- Encloses the moving crosshead and the switches under an air drive; 400 a year.
- Datum: centre of the drive block's underside; y rearward, z up.
- Block: 203 × 59 mm, with M5 threads at (±80, ±24). The whole drive stands in a gap 60 mm wide.
- Moving parts fill x = ±68, y = −19 to 25.2, and reach z = −94.5.
- A flat plate closes the lower end. On it stand switches 6 mm high, with screws whose tips reach 7 mm, under the moving parts, and a plug's body at x = −94 to −82, y = ±10.
- The same four screws hold plate and cover.
- Each switch has a light, 4 mm above the plate, at x = −13 and x = 40, to be seen from the rear.
- Indoors, below 60 °C.

The section is the same from end to end, so a sawn 6063-T6 extrusion gives the whole shape with one die. It is a porthole die with five cores, for the hollow and the four screw holes. Only two holes remain to be drilled.

Outside it follows the block, 203 × 59 mm. The walls are 3 mm thick, which leaves 1.3 mm behind the rearmost moving part.

Four ribs, 12 mm across, grow out of the long walls at (±80, ±24). Each has a 5.5 mm hole along its full length for the M5 screws. They stand outside the crosshead's ±68 mm and clear of the plug. The ribs carry the clamping force, so the thin walls don't.

The length is 102 mm: 94.5 for the moving parts, 7 for the tips of the switches' screws and 0.5 to spare.

Two 5 mm holes in the rear wall, 4 mm above the lower end, show the lights.

The part in CadQuery (millimetres):

```python
"""Cover. Heights count from the middle of the valve's slot: the drive block's underside, the brief's datum, is at z = -298 (BLOCK_LOW)."""

import cadquery as cq

BODY_H = 148
BODY_TOP = 40.5
EDGE_R = 2
DRIVE_T = 59
BODY_LOW = BODY_TOP - BODY_H
NOTCH_H = 17
NOTCH_Z = BODY_LOW + NOTCH_H
DRIVE_W, HEAD_H = 203, 37
SEAM_Z = NOTCH_Z - HEAD_H
AIR_GAP = 0.5
BLOCK_TOP = SEAM_Z - AIR_GAP
BLOCK_H = 170
BLOCK_LOW = BLOCK_TOP - BLOCK_H
CROSS_H = 48
CROSS_LOW = BLOCK_LOW - CROSS_H
OPEN_MAGNET = (40, 5, CROSS_LOW)
HOOK_X = -15
HOOK_Y = 18.5
HOOK_Z = BLOCK_LOW + 16
HOOK_L = 108
SHUT_MAGNET = (HOOK_X, HOOK_Y, HOOK_Z - HOOK_L)  # on the drive's locking hook; it works the first switch
COVER_H = 102
COVER_WALL = 3
COVER_BOSS = 6
COVER_LOW = BLOCK_LOW - COVER_H
COVER_SCREWS = [(x, y) for x in (-80, 80) for y in (-24, 24)]
SWITCHES = [(SHUT_MAGNET[0] + 2, 12), (OPEN_MAGNET[0], 12)]  # shut and locked, open
SIGHTS, SIGHT_D = [(x, COVER_LOW + 4) for x, _ in SWITCHES], 5  # for the switches' LEDs
CLEAR = {3: 3.4, 4: 4.5, 5: 5.5, 6: 6.6, 8: 9}

base = cq.Workplane("XY", origin=(0, 0, COVER_LOW))

bosses = base.pushPoints(COVER_SCREWS).circle(COVER_BOSS).extrude(COVER_H)
hollow = (
    base.rect(DRIVE_W - 2 * COVER_WALL, DRIVE_T - 2 * COVER_WALL)
    .extrude(COVER_H)
    .cut(bosses)
    .edges("|Z and (>Y or <Y)")
    .fillet(1)
)

screws = base.pushPoints(COVER_SCREWS).circle(CLEAR[5] / 2).extrude(COVER_H)
sights = (
    cq.Workplane("XZ", origin=(0, DRIVE_T / 2, 0))
    .pushPoints(SIGHTS)
    .circle(SIGHT_D / 2)
    .extrude(COVER_WALL)
)

cover = (
    base.rect(DRIVE_W, DRIVE_T)
    .extrude(COVER_H)
    .edges("|Z")
    .fillet(EDGE_R)
    .cut(hollow)
    .cut(screws)
    .cut(sights)
)

result = cover
```
